Each of two battery packs in a soccer robot must stay put through 10 g bumps, which is 11 N for a 112 g pack. The pack is 52 mm long, 29 mm wide and 29 mm high, and lies on a floor plate with its long side 0.5 mm from the robot's wall. From the pack's middle, the floor has holes for M3 screws 34.5 mm away at each end, and wall posts begin at 41.5 mm. The deck is 36 mm above the floor. Leads leave the pack's inner side up to 13 mm high. A 2 mm foam pad goes on top of the pack. A worn pack should slide out towards the wall's side once the wall is off. Ten a year.

One strip over the pack, with a foot at each end, holds it down and endways. A tab on the inner side keeps it against the wall. The wall's side stays open, so the pack can slide out there.

It is laser cut from 1.5 mm aluminium 5052, which bends without cracking at the 1.5 mm inside radius, and has five bends. The strip is 18 mm wide and 53 mm long inside, 0.5 mm of play at each end of the pack. Its inside height is 30.4 mm. Under it a 2 mm pad would be squeezed by 0.6 mm over the largest cells, but that does not take up the tolerance of the cells: AA cells measure 13.5 to 14.5 mm across, so two layers can be 2 mm lower, and the pack would then lie up to 1.4 mm loose. So the pad's designer is asked for 4 mm of soft open-cell foam instead, and the strap is drawn for it: the foam is squeezed by 0.6 mm over the smallest cells and by 2.6 mm, down to 1.4 mm, over the largest. The foam only takes up the play: in a hard bump it gives, and the strap stops the pack.

The feet end 39.5 mm from the middle, 2 mm short of the posts, with 3.4 mm holes. The tab is 24 mm wide and stops 18.4 mm above the floor, over the leads.

The model, in OpenSCAD:

```openscad
// Battery strap.

$fn = 96;
eps = 0.01;

CLEAR_3 = 3.4;
CELL_D = 14.5;
PACK_L = 52;
PACK_W = 2 * CELL_D;
PACK_PAD_T = 4;  // soft open-cell foam
PAD_SQUEEZE = 2.6;  // over the largest cells; 0.6 is left over the smallest
STRAP_T = 1.5;
STRAP_R = 1.5;
STRAP_W = 18;
PACK_PLAY = 0.5;
STRAP_INSIDE = PACK_L + 2 * PACK_PLAY;
STRAP_H = PACK_W + PACK_PAD_T - PAD_SQUEEZE;
STRAP_L = 79;
STRAP_SCREW = 34.5;
STRAP_TAB_W = 24;
STRAP_TAB_H = 12;
STRAP_TAB_OUT = PACK_W / 2 + PACK_PLAY;

// The area below a bent strip: its underside at out = 0, its upper side at out = STRAP_T
module below(inside, out) {
    convex_r = STRAP_R + out;
    concave_r = STRAP_R + STRAP_T - out;
    offset(r = convex_r) offset(delta = -convex_r)
        offset(r = -concave_r) offset(delta = concave_r) {
            translate([-inside / 2 - out, -STRAP_H])
                square([inside + 2 * out, 2 * STRAP_H + out]);
            translate([-STRAP_L, -STRAP_H])
                square([2 * STRAP_L, STRAP_H + out]);
        }
}

// A strip of even thickness, bent over the pack and out along the floor
module strip(inside) {
    difference() {
        below(inside, STRAP_T);
        below(inside, 0);
    }
}

module strap_profile() {
    intersection() {
        strip(STRAP_INSIDE);
        translate([-STRAP_L / 2, -1])
            square([STRAP_L, STRAP_H + STRAP_T + 2]);
    }
}

module tab_profile() {
    intersection() {
        strip(2 * STRAP_TAB_OUT);
        translate([-STRAP_TAB_OUT - STRAP_T - 1, STRAP_H - STRAP_TAB_H])
            square([STRAP_TAB_OUT + STRAP_T + 1, STRAP_TAB_H + STRAP_T + 1]);
    }
}

difference() {
    union() {
        rotate([90, 0, 90])
            linear_extrude(STRAP_W, center = true)
                strap_profile();
        // a tab holds the pack against the wall
        rotate([90, 0, 0])
            linear_extrude(STRAP_TAB_W, center = true)
                tab_profile();
    }
    for (y = [-STRAP_SCREW, STRAP_SCREW])
        translate([0, y, -eps])
            cylinder(d = CLEAR_3, h = STRAP_T + 2 * eps);
}
```
